This arm carries one driven wheel of a reception robot and swings 3.5° up and down on a 10 mm pin, from whose axis all sizes run. The wheel's centre is 170 mm out and 5 mm up; its fixed 16 mm axle, with a flat 6.5 mm above its centre, reaches in to 100 mm, where the motor's lead leaves and runs back over the arm. Two bushes, 12 mm outside with 1 mm flanges, hold the pin between cheeks 52.6 mm apart. A cap with four 5.5 mm holes, 108 and 126 mm out and 14 mm to each side, presses on the flat; spring and buffer bear on it 117 mm out and 45 mm aside. The tyre carries 90 N, at worst 550 N. Keep within 137 mm outward and 20 mm behind the axis; 1,200 are needed a year.

The arm must hold the axle without play and leave a path for the lead. It is milled from 6061-T6 bar in three set-ups and anodised.

The width of 50 mm leaves 0.3 mm beside each bush's flange. The axle lies in an open groove, so the motor drops in from above. Its flat stands 0.5 mm above the arm, so the cap clamps the axle before it can touch the arm. Four M5 threads take the cap's screws.

Between eye and clamp the height falls from 22 to 10 mm, with 10 mm radii, and the lead passes over this waist. The groove runs on to 88 mm to let the lead out.

At 550 N the buffer pushes back with 550 × 170 / 117 = 800 N. The waist then bends by 22 N m at the groove's end, about 30 MPa, and twists by 800 × 0.045 = 36 N m, about 25 MPa. Both are far below the alloy's yield.

The model, in build123d:

```python
"""Swing arm. About the pivot's axis, which runs along y. The motor's axle is laid into an open groove."""

from functools import cache
from build123d import *

CUT = Mode.SUBTRACT


def four(x, y, about=(0, 0)):
    """The corners of a rectangle of half sizes x and y."""
    return [(about[0] + i * x, about[1] + j * y) for j in (-1, 1) for i in (-1, 1)]


WHEEL_R = 82.5
AXLE_D = 16
PIVOT_X = 20
PIVOT_Z = 77.5
SWING_W = 50
SWING_H = 22
SWING_WAIST = 10
CAP_X = 137
CAP_W = 34
CAP_HOLES = four(9, 14)
LEAD_IN = 0.3


def holes(spots, diameter, depth=40):
    """Cutters for holes along z, reaching so far each way."""
    return [Pos(*spot) * Solid.make_cylinder(diameter / 2, 2 * depth, Plane.XY.offset(-depth)) for spot in spots]


def moved(spots, x=0, y=0):
    return [(spot[0] + x, spot[1] + y) for spot in spots]


def corners(profile):
    """A turned outline of (diameter, z) or (diameter, z, chamfer), as (radius, z) with its chamfers cut."""
    points, out = [Vector(p[0] / 2, p[1]) for p in profile], []
    for k, (point, given) in enumerate(zip(points, profile)):
        neighbours = (points[k - 1], points[(k + 1) % len(points)]) if len(given) == 3 else ()
        out += [point + (other - point).normalized() * given[2] for other in neighbours] or [point]
    return [(p.X, p.Y) for p in out]


def turned(profile):
    with BuildPart() as part:
        with BuildSketch(Plane.XZ):
            Polygon(*corners(profile), align=None)
        revolve(axis=Axis.Z)
    return part.part


def lead_in(diameter, size=LEAD_IN):
    """The cutter that chamfers a bore's mouth; the bore runs toward -z."""
    return turned([(0, 0), (diameter + 2 * size, 0), (diameter, -size), (0, -size)])


CLAMP_AT = CAP_X - PIVOT_X
AXLE_UP = WHEEL_R - PIVOT_Z
BUSH_D = 12
CAP_DEPTH = 14
WAIST_R = 10
SWING_ENDS, SWING_STEPS = (-12, CLAMP_AT + CAP_W / 2), (12, CLAMP_AT - CAP_W / 2)
GROOVE_END = SWING_STEPS[1] - WAIST_R - 2


@cache
def swing_outline():
    """From the side: the pivot's eye, a waist that the motor's lead passes over, and the axle's clamp."""
    (start, end), (eye, clamp), top, waist = SWING_ENDS, SWING_STEPS, SWING_H / 2, SWING_WAIST - SWING_H / 2
    with BuildSketch() as outline:
        Polygon((start, -top), (end, -top), (end, top), (clamp, top), (clamp, waist), (eye, waist), (eye, top), (start, top), align=None)
        fillet(outline.vertices().group_by(Axis.Y)[1], WAIST_R)
    return outline.sketch


with BuildPart() as arm:
    extrude(Plane.XZ * swing_outline(), amount=SWING_W / 2, both=True)
    add([Plane.XZ * holes([(0, 0)], BUSH_D)[0], *(Plane((0, side * SWING_W / 2, 0), z_dir=(0, side, 0)) * lead_in(BUSH_D, 0.5) for side in (1, -1))], mode=CUT)
    with BuildSketch(Plane.YZ.offset(GROOVE_END)):
        with Locations((0, AXLE_UP + AXLE_D / 2)):
            SlotOverall(2 * AXLE_D, AXLE_D, rotation=90)
    extrude(amount=SWING_ENDS[1] - GROOVE_END, mode=CUT)
    with Locations((GROOVE_END, 0, AXLE_UP)):
        Sphere(AXLE_D / 2, rotation=(0, 90, 0), mode=CUT)
    add([Pos(0, 0, SWING_H / 2) * hole for hole in holes(moved(CAP_HOLES, CLAMP_AT), 5, CAP_DEPTH)], mode=CUT)

result = arm.part
```
